A 24 kg servo motor stands upright on a small stool on top of a robot's column. Please design the plate it is bolted to.

Datum is the motor's axis. The motor has a 180 mm square flange, 20 mm thick, with a pilot of 114.3 mm, 4 mm deep, and four 13.5 mm holes for M12 on a 200 mm circle, on the diagonals. Its 35 mm shaft points down and carries a belt pulley 76 mm across. The belt pulls sideways with up to 1.6 kN, its pretension included, 57 mm below the motor's face.

Underneath, the plate rests on a folded wall of 6.35 mm sheet, 180 mm square outside. The wall is open at one corner, where the belt leaves. The screws can only be reached from above.

With the screws going in from above, the plate itself must hold the threads. I take 15.88 mm S235 plate: it gives the M12 screws 1.3 diameters of thread, and it bridges the open corner of the wall without a rib. The belt's moment is only 1.6 kN × 57 mm = 91 N m.

The outline is 180 mm square with 3 mm corners. It matches the motor's flange and the outside of the wall, so the plate can be welded round the wall's edge.

Laser cutting gives the outline. The centre is then bored to 114.3 mm right through, with a lead-in on top for the pilot. This sets the motor's axis, and it lets the pulley through with 19 mm to spare all round. The four M12 threads lie on the 200 mm circle, on the diagonals.

CAD program (CadQuery, mm):

```python
"""Stool top."""

import cadquery as cq

T16 = 15.88
LEAD_IN = 0.8
LIFT_SERVO = dict(square=180, pilot=114.3, circle=200)

result = (
    cq.Workplane("XY")
    .box(LIFT_SERVO["square"], LIFT_SERVO["square"], T16, centered=(True, True, False))
    .edges("|Z")
    .fillet(3)
    .faces(">Z")
    .workplane(origin=(0, 0, T16))
    .cskHole(LIFT_SERVO["pilot"], LIFT_SERVO["pilot"] + 2 * LEAD_IN, 90)
    .polarArray(LIFT_SERVO["circle"] / 2, 45, 360, 4)
    .hole(12)
)
```
